A patrol robot stands on four castors, each hung below a corner of its welded steel frame. This part joins one castor's mounting pad to the frame.

- Above: the flat underside of a 30 mm wide square frame tube.
- Below: an 8 mm steel pad whose top lies 137 mm under that tube. Datum: the leg's axis at the pad's top.
- The castor swivels 20 mm to one side of the axis; its wheel trails 38 mm and touches the ground 163 mm below the pad's top.
- Loads: 770 N upward at the wheel, and separately or together 350 N along the robot at ground level.
- Each of the front pair also takes 380 N from the bumper's cross tube, 37 mm above the pad.
- A splash guard leaves 38 mm across the leg.
- Road spray. 400 a year.

The worst place is the upper end, 300 mm above the ground. There 350 N gives 105 N m along the robot, the bumper's 380 N at 100 mm another 38, and 770 N at 20 + 38 = 58 mm gives 45 N m across it.

A square tube of 30 × 30 × 3 in S235 has a section modulus of about 2,500 mm³, so bending and direct load add up to 57 + 18 + 2 = 77 MPa at a corner, far below the 235 MPa yield. It matches the width of the tube above, welds all round to tube and pad, and passes the guard's 38 mm gap with 4 mm on each side.

The piece is sawn square to 137 mm, so it needs no other shaping. Welding shuts both ends; one 5 mm hole at mid-length lets the hot air out. It is coated together with the frame, against spray. But the coat doesn't reach the inside, and spray that got in by an open hole could stand 66 mm deep above the pad and rust the bare wall. So the hole is shut with a 5 mm plug, bedded in sealant, once the coat is hard and the tube is dry inside.

The model, in CadQuery:

```python
"""Castor leg. The origin lies on its axis at mid-length, 68.5 above the pad's top; z points up."""

import cadquery as cq

TUBE, TUBE_WALL, TUBE_ROUND = 30, 3, 4
RAIL_Z = 315
PAD_T = 8
CASTOR_H = 155
LENGTH = RAIL_Z - TUBE / 2 - CASTOR_H - PAD_T

bore = (
    cq.Workplane("XY")
    .box(TUBE - 2 * TUBE_WALL, TUBE - 2 * TUBE_WALL, LENGTH)
    .edges("|Z")
    .fillet(TUBE_ROUND - TUBE_WALL)
)
vent = cq.Workplane("XZ", origin=(0, TUBE / 2, 0)).circle(5 / 2).extrude(2 * TUBE_WALL)  # plugged once the coat is hard

tube = (
    cq.Workplane("XY")
    .box(TUBE, TUBE, LENGTH)
    .edges("|Z")
    .fillet(TUBE_ROUND)
    .cut(bore)
    .cut(vent)
)

result = tube
```
